A cabinet door of 1.5 mm steel sheet, 684 x 362 mm, closes on a soft foam seal that pushes back with about 240 N. Two stiffeners on its inner face must keep it flat, one 136 mm above the door's centre and one 136 mm below.

Measured sideways from the centre, the hinges are at -348 mm and the two locks at +260 mm, 123 mm above and below. Each lock's cam sweeps a 54 mm radius. The seal's inner edge is at ±323 mm, and 162 mm up and down.

The upper stiffener also carries the door stay on an upright 6 mm pin. The pin stands at -235 mm, 10 mm from the sheet. The stay lies just above the stiffener and can pull with 410 N. Make both alike: 80 a year, for outdoor use.

Square tube suits this best: it is stiff, has a flat side to weld to the sheet, and gives the pin two walls. It is sawn, powder-coated S235 tube, 20 x 20 x 1.5 mm.

Each rib carries half the seal's push, 120 N over the 608 mm from hinge to lock. With 5,830 mm⁴ it bends by about 0.3 mm, little for soft foam.

It runs from -312 to +200 mm, so it is 512 mm long. One end stays 11 mm inside the seal, and the other clears the lock's cam by 6 mm.

A 6.3 mm hole passes through both walls, 77 mm from the hinge end and 10 mm from the sheet. The stay pulls about 4 mm above the upper wall, which raises that wall's share to some 510 N. On 6 x 1.5 mm this is 56 MPa. The lower rib has the same hole, unused, so there is only one part to make.

The part in OpenSCAD (millimetres):

```openscad
// Door rib. The origin is on the tube's axis at the hinge end; z runs along the rib toward the locks, x points up and y away from the door's sheet.

$fn = 96;

RIB = 20;
RIB_T = 1.5;
DOOR_RIB_X = [-312, 200];
STAY_PIVOT_X = -235;
STAY_PIN_HOLE = 6.3;
eps = 0.01;

module rounded_square(size, radius) {
    offset(r = radius)
        square(size - 2 * radius, center = true);
}

module square_tube(size, wall, radius, length) {
    linear_extrude(height = length)
        difference() {
            rounded_square(size, radius);
            rounded_square(size - 2 * wall, radius - wall);
        }
}

difference() {
    square_tube(RIB, RIB_T, 2 * RIB_T, DOOR_RIB_X[1] - DOOR_RIB_X[0]);
    translate([0, 0, STAY_PIVOT_X - DOOR_RIB_X[0]])
        rotate([0, 90, 0])
            cylinder(h = RIB + 2 * eps, d = STAY_PIN_HOLE, center = true);
}
```
